A thin plastic cover of about 70 g sits over the electronics of a drone and comes off at every service. Two of these pieces hold it to the hub, so 1,000 are made a year.

Measured from the hub's centre, along the piece's own radius:
- It stands between two flat plates 10 mm apart and keeps them at that distance.
- Two M3 bolts clamp the plates through it, at 87 mm out and 6.6 mm to either side.
- The cover's skirt has an inside radius of 96.8 mm at mid-height between the plates.
- One M3 x 8 nylon screw enters radially there, its head seated at radius 98.4.
- Leads pass inside radius 78.

This is a spacer under bolt clamping that also offers a thread to a screw used often. I mill it from 6061: the metal thread outlasts the nylon screw, which is the cheap piece to replace.

It is 10 mm high to match the gap, and 20 mm wide, which leaves 1.8 mm outside each 3.2 mm bolt hole. The back is at radius 83, clear of the leads.

The outer face is an arc of 96.3 mm radius. It follows the skirt with 0.5 mm to spare at mid-height, so the cover drops over it freely and the screw draws the skirt only slightly inward.

The M3 thread runs radially right through at mid-height, between the two bolt holes, with 3.5 mm of metal to each. The screw engages about 5.9 mm, nearly two diameters. A through thread is also easier to tap and clean than a blind one.

The model, in CadQuery:

```python
"""Dome lug. Spaces the hub plates and takes a screw of the dome."""

import math
import cadquery as cq

M3, M3_CLEAR = 3, 3.2
TUBE = 10
RIM_BOLT_R, RIM_BOLT_SIDE = 87, 6.6  # the two clamping bolts: radius from the hub's centre, and distance to either side
LUG_W, LUG_BACK, LUG_FACE_R = 20, 83, 96.3
SIDES = (-1, 1)

edge = math.sqrt(LUG_FACE_R**2 - (LUG_W / 2) ** 2)
lug = (
    cq.Workplane("XY")
    .moveTo(LUG_BACK, -LUG_W / 2)
    .lineTo(edge, -LUG_W / 2)
    .threePointArc((LUG_FACE_R, 0), (edge, LUG_W / 2))
    .lineTo(LUG_BACK, LUG_W / 2)
    .close()
    .extrude(TUBE)
    .edges("|Z")
    .fillet(1)
    .faces(">Z")
    .workplane(origin=(0, 0, TUBE))
    .pushPoints([(RIM_BOLT_R, s * RIM_BOLT_SIDE) for s in SIDES])
    .hole(M3_CLEAR)
)
screw_hole = (
    cq.Workplane("YZ", origin=(LUG_FACE_R, 0, TUBE / 2))
    .circle(M3 / 2)
    .extrude(LUG_W, both=True)
)

result = lug.cut(screw_hole)
```
